A pin holds the wooden knob of a hand coffee mill on its crank for the life of the product. The knob must turn freely on it.

- Crank: steel, 3 mm thick, with a 5.6 mm hole. Both faces are free round the hole.
- Knob: 39 mm high, standing on the crank, with a 6.5 mm bore. A 90-degree countersink, 13 mm across, opens toward the crank.
- The pin must be rigid in the crank, and must keep the knob on with about half a millimetre of end play.
- Worst load: 40 N sideways at the top of the knob.
- No loose fasteners that could work free as the knob turns.
- Kitchen air; 400 a year.

Both ends are riveted, so nothing can unscrew. That calls for a steel soft enough to peen: S355, turned from bar and blackened.

The shaft is 6 mm across, 0.5 mm free in the knob. Its weakest section is the 5.5 mm tenon in the crank. With 40 N at the knob's top, 39 mm above the crank, the bending stress there is at most 40 × 39 / 16.3 = 96 MPa, far below yield.

At the crank the pin flares to a foot 10.5 mm across, which lies inside the knob's countersink. This broad shoulder takes the tilting load on the crank's face. Below it the tenon passes through the crank and is peened to a tail 8.2 mm across and 1.5 mm high.

The upper head starts 39.6 mm above the crank, for 0.6 mm of end play. It is peened to 8 mm across, wider than the bore. The tail is closed first, then the knob goes on and the head is formed.

The part in CadQuery (millimetres):

```python
"""Knob pin."""

import cadquery as cq

CRANK_T = 3
KNOB_H = 39
KNOB_PLAY = 0.6
KNOB_PIN_D = 6
KNOB_FLANGE = 10.5
KNOB_TENON = 5.5
KNOB_TAIL = (8.2, 1.5)
KNOB_NECK = KNOB_H + KNOB_PLAY
KNOB_PIN = [(KNOB_FLANGE / 2, 0), (KNOB_FLANGE / 2, 0.6), (KNOB_PIN_D / 2, 2.8, 2), (KNOB_PIN_D / 2, KNOB_NECK)]  # its flared foot lies in the knob
KNOB_HEAD = [(4, KNOB_NECK), (4, KNOB_NECK + 0.4), (2.3, KNOB_NECK + 2.8, 3.5), (0, KNOB_NECK + 2.8)]  # peened over the knob


def section(profile):
    """Half section of a turned piece, closed to its axis."""
    ends = [(0, c[1]) for c in (profile[-1], profile[0]) if c[0]]
    corners = [c[:2] for c in profile + ends]
    sketch = cq.Sketch().polygon(corners + corners[:1])
    for r, z, radius in [c for c in profile if len(c) > 2]:
        sketch = sketch.reset().vertices(cq.selectors.NearestToPointSelector((r, z, 0))).fillet(radius)
    return sketch.reset()


pin = (
    cq.Workplane("XZ")
    .placeSketch(section(KNOB_PIN + KNOB_HEAD))
    .revolve(360, (0, 0, 0), (0, 1, 0))
)
tenon = cq.Workplane("XY").circle(KNOB_TENON / 2).extrude(-CRANK_T)
tail = cq.Workplane("XY").workplane(offset=-CRANK_T).circle(KNOB_TAIL[0] / 2).extrude(-KNOB_TAIL[1])

result = pin.union(tenon).union(tail)
```
